This part closes the greased reducer in a robot's elbow and carries the outer bearing of its input shaft. The datum is the outer face of the reducer's fixed ring, with plus pointing outward.

The ring is 110 mm across and stands proud of the arm by 8 mm. Twelve M5 screws on a 100 mm circle, the first at 7.5 degrees, pass through it into the arm. They must clamp your part too. Inside the ring a flexing rim, 81 mm across, ends level with the datum and must not be touched. The reducer's input hub, 31.4 mm across, turns in the middle and stands out to +6.2.

The bearing is 12 x 28 x 8 and starts at +6.7. A 20 x 28 shim, 0.5 thick, lies outside it. A belt pulley begins at +22. It pulls the shaft sideways so that the bearing sees about 330 N. Three bosses of the arm come within 58.4 mm of the axis. Yearly need: 1,500.

The bearing has to run true to the reducer, so the cap centres on the fixed ring itself. A 110.04 mm recess, 3 mm deep, slips over the ring's edge. Every working surface is round about one axis, which makes this a turned piece with twelve drilled holes. The load of 330 N is light, so 6061-T6 aluminium will do.

The flange is 116 mm across, inside the arm's bosses, and 7 mm thick over the ring. Within the screw circle an 86 mm relief, 2 mm deep, keeps the metal off the flexing rim. A 34 mm bore runs on from there to +7 and clears the turning hub by 1.3 mm all round.

A 44 mm boss holds the bearing in a 27.99 mm seat, a light grip on the 28 mm ring. The seat ends at +15.2 in a shoulder with a 23 mm opening, which backs the shim and lets the shaft through. The boss stops at +19, 3 mm short of the pulley.

CAD program (CadQuery, mm):

```python
"""Elbow input cap. +z points outward; the outer face of the reducer's fixed ring, the brief's datum, lies at z = 148."""

import cadquery as cq

TIGHT = 0.01  # interference of ball bearing rings on their journals (k5) and in their seats (N7)
SLIP = 0.04  # pilot under hole
CLEAR = {5: 5.5}
SHIM = 0.5  # picked from 0.1 to 1 in steps of 0.05, to set each preload, end play and mesh
SPLINE_LEVEL = 134
SPLINE = 110
GENERATOR_LENGTH = 20.2
INPUT_BEARING = SPLINE_LEVEL + GENERATOR_LENGTH + SHIM

chamfer = 0.5
pilot = (SPLINE + SLIP) / 2
seat = (28 - TIGHT) / 2
shoulder = INPUT_BEARING + 8 + SHIM

# (radius, z), with a chamfer on each corner that stands out
outer = [
    (58 - chamfer, 145),
    (58, 145 + chamfer),
    (58, 155 - chamfer),
    (58 - chamfer, 155),
    (22, 155),
    (22, 167 - chamfer),
    (22 - chamfer, 167),
]
bore = [
    (pilot + chamfer, 145),
    (pilot, 145 + chamfer),
    (pilot, 148),
    (43 + chamfer, 148),
    (43, 148 + chamfer),
    (43, 150),
    (17 + chamfer, 150),
    (17, 150 + chamfer),
    (17, 155),
    (seat + chamfer, 155),
    (seat, 155 + chamfer),
    (seat, shoulder),
    (11.5 + chamfer, shoulder),
    (11.5, shoulder + chamfer),
    (11.5, 167 - chamfer),
    (11.5 + chamfer, 167),
]

part = (
    cq.Workplane("XZ")
    .polyline(outer + bore[::-1])
    .close()
    .revolve(360, (0, 0, 0), (0, 1, 0))
)

spline_bolts = (
    cq.Workplane("XY", origin=(0, 0, 155))
    .polarArray(100 / 2, 7.5, 360, 12)
    .circle(CLEAR[5] / 2)
    .extrude(-8)
)

result = part.cut(spline_bolts)
```
